The ribbed back wall of an oven chamber, at 250 °C, needs a first layer of insulation that fills the outer part of the bays and ends level with the ribs, so that a flat second layer can follow. All from the middle of the wall: three level ribs, 656 mm long, 100 wide and 55 high, lie at heights 0 and ±250; heater channels 148 wide are centred between and beyond them at ±125 and ±375, with edges 2 thick that end 30 from the wall and are to carry the layer; the insulation of the other walls begins 383 to each side and 509 above and below, but that below ends 36.5 from the wall. Ceramic sleeves 14 across come through 260 to the right at the four channels' heights, and a sensor pocket 12 across comes through 190 to the right and 149 down; 150 ovens a year take one layer each.

The layer lies between the channels' edges at 30 mm and the ribs' faces at 55, so it is 25 mm thick. Ceramic fibre board stands the heat, and is stiff enough to rest on narrow edges.

I make it one board of 1,018 × 766 mm that drops over all three ribs. It closes against the neighbouring insulation on every side, though below only with the inner 6.5 mm of its thickness, and there are no loose strips to fit.

The three rib windows are 102 mm wide, which leaves 1 mm on each side of a rib. The webs between them are then 148 mm wide and rest on the channels' edges. With windows 4 mm wider, the board would miss six of these eight edges. At 250 °C the far sides of the outer ribs move out by 300 × 0.000017 × 230 = 1.2 mm, which takes up their 1 mm and dents the soft board by 0.2 mm. Lengthwise there are 11 mm to spare at each end, so the rib's square corners clear the router's 11 mm radius.

Five 16 mm holes pass the four sleeves and the sensor pocket with little gap for heat.

The board is sawn to size, routed and drilled, which suits 150 a year.

The part in CadQuery (millimetres):

```python
"""Back slab. From the middle of the wall x runs up and y to the right, seen from the oven's front; z runs away from the wall, and z = 0 lies 30 from it."""

import cadquery as cq

ROOM_W = 650
ROOM_H = 902
WALL = 3
SHELL_W, SHELL_H = ROOM_W + 2 * WALL, ROOM_H + 2 * WALL
HOOP_W = 100
HOOP_H = 55
BACK_PITCH = 250
BACK_RIBS = [BACK_PITCH * k for k in (-1, 0, 1)]
BACK_BAYS = [BACK_PITCH * (k - 1.5) for k in range(4)]  # each is heated
HEATER_PLATE_GAP = 1
DECK_HEATER = (570, 3)  # length of a heater strip, its number of studs
LEAD_IN, LEAD_D = 25, 14  # a loose ceramic sleeve takes the two terminal pins through the insulation
LEAD_HOLE = LEAD_D + 2
BOARD_T = 25
SENSOR_X = 24


def stud_row(heater):
    length, count = heater
    return [(0, (k - (count - 1) / 2) * length / count) for k in range(count)]


def lead(heater):
    return heater[0] / 2 - LEAD_IN


BACK_LEADS = [(x, lead(DECK_HEATER)) for x in BACK_BAYS]
SENSOR_SPOT = (BACK_BAYS[1], stud_row(DECK_HEATER)[-1][1])
BULB_SPOT = (SENSOR_SPOT[0] - SENSOR_X, SENSOR_SPOT[1])
RIB_SLOT = (HOOP_W + 2 * HEATER_PLATE_GAP, SHELL_W + 22, 11)
RIB_SLOTS = [(x, 0) for x in BACK_RIBS]


def windows(size, spots, t):
    width, height, radius = size
    return cq.Workplane("XY").pushPoints(spots).rect(width, height).extrude(t).edges("|Z").fillet(radius)


slab = (
    cq.Workplane("XY")
    .box(SHELL_H + 2 * HOOP_H, SHELL_W + 2 * HOOP_H, BOARD_T, centered=(True, True, False))
    .pushPoints([*BACK_LEADS, BULB_SPOT])
    .circle(LEAD_HOLE / 2)
    .cutBlind(BOARD_T)
    .cut(windows(RIB_SLOT, RIB_SLOTS, BOARD_T))
)

result = slab
```
